This part is the skeleton of a prosthetic finger's outer joint: it turns on a 4 mm pin between two side plates whose inner faces are 7.2 mm apart, and it carries the fingertip. Taking the pin as datum, with x along the finger and z to the back, two links, each lying 2.2 to 3.4 mm from the middle plane, pull on a 2 mm cross pin 6 mm away at 48° below x, through eyes 4.4 mm across; the fingertip's nylon core, 8.2 mm wide and 6.6 mm high at its root, slides on from the front along a line 7° below x and reaches 42 mm. A push of 17.5 N at 39 mm makes the links pull 165 N together, the joint stays visible, and the yearly need is 600.

Space between the links decides the thickness: the spine is 4 mm, which leaves 0.2 mm to each link. Above and behind, where no link passes, the hub widens to 6.2 mm for a longer bearing. On the palm side only a round boss of 3.3 mm radius keeps that width, 0.5 mm clear of the links' eyes.

It is milled from 7075, which is strong enough for a slim part and polishes well where it shows. One set-up cuts the outline, one flank and the holes; a second cuts the other flank.

A tang, 28 mm long and tilted 7°, tapers from 4.6 to 3 mm high inside the core. An M2 thread at 14 mm keeps the core on. That hole is the weakest section: 17.5 × 25 = 440 N mm on 8.2 mm³ is about 53 MPa, far below the yield of some 500.

The cross pin's seat has a 0.35 mm recess for its head, so nothing stands out toward the link. The hub is bored 5.2 mm for a bush.

CAD program (OpenSCAD, mm):

```openscad
// Middle hinge.

$fn = 96;
EPS = 0.01;

EDGE = 0.3;  // lead-in of shafts, bushes and their seats
DOWEL_SINK_D = 2.8;
DOWEL_D = 2;
DOWEL_EDGE = 0.1;
DOWEL_HEAD_T = 0.35;
LEVER_R = 6;
LEVER_ANGLE = -48;
LINK_EYE_R = 2.2;
HINGE_BUSH_D = 5.2;
HINGE_R = 4.8;
HINGE_HUB_T = 6.2;
CORE_TILT = 7;
HINGE_T = 4;  // thinner on the palm side, between the links
HINGE_BOSS_R = 3.3;
HINGE_STEP = -1.2;
TANG_H = [4.6, 3];  // height at the pin and at the end
TANG_L = 28;
TANG_CORNER_R = 1;
CORE_SCREW_D = 2;
CORE_SCREW_AT = 14;

function toward(r, angle) = [r * cos(angle), r * sin(angle)];

LEVER = toward(LEVER_R, LEVER_ANGLE);
LEVER_SEAT = HINGE_T / 2 - DOWEL_HEAD_T;

// Extrudes a side view (x, z) from y0 to y1.
module across(y0, y1) {
    translate([0, y1, 0])
        rotate([90, 0, 0])
            linear_extrude(y1 - y0)
                children();
}

// A bore along +y, open at its mouth.
module drilled(at, d, depth) {
    translate(at)
        rotate([-90, 0, 0])
            translate([0, 0, -EPS])
                cylinder(d = d, h = depth + EPS);
}

// A bore along +y with a lead-in at its mouth.
module seat(at, d, depth, edge = EDGE) {
    translate(at)
        rotate([-90, 0, 0])
            rotate_extrude()
                polygon([
                    [0, -EPS],
                    [d / 2 + edge, -EPS],
                    [d / 2 + edge, 0],
                    [d / 2, edge],
                    [d / 2, depth],
                    [0, depth]
                ]);
}

// The hinge's spine, which carries a fingertip.
module tang() {
    root = TANG_H[0] / 2;
    end = TANG_H[1] / 2;
    rotate(-CORE_TILT)
        offset(r = TANG_CORNER_R)
            offset(delta = -TANG_CORNER_R)
                polygon([[0, -root], [TANG_L, -end], [TANG_L, end], [0, root]]);
}

module flat() {
    circle(HINGE_R);
    tang();
    translate(LEVER) circle(LINK_EYE_R);
}

module hub() {
    difference() {
        circle(HINGE_R);
        translate([-HINGE_R - 1, -HINGE_R - 1])
            square([2 * HINGE_R + 2, HINGE_STEP + HINGE_R + 1]);
    }
    circle(HINGE_BOSS_R);
}

module hinge() {
    difference() {
        union() {
            across(-HINGE_T / 2, HINGE_T / 2) flat();
            across(-HINGE_HUB_T / 2, HINGE_HUB_T / 2) hub();
        }
        across(-HINGE_T, HINGE_T)
            translate(toward(CORE_SCREW_AT, -CORE_TILT))
                circle(d = CORE_SCREW_D);
        seat([0, -HINGE_HUB_T / 2, 0], HINGE_BUSH_D, HINGE_HUB_T + EPS);
        drilled([LEVER[0], -HINGE_T / 2, LEVER[1]], DOWEL_SINK_D, DOWEL_HEAD_T);
        seat([LEVER[0], -LEVER_SEAT, LEVER[1]], DOWEL_D, HINGE_T, DOWEL_EDGE);
    }
}

hinge();
```
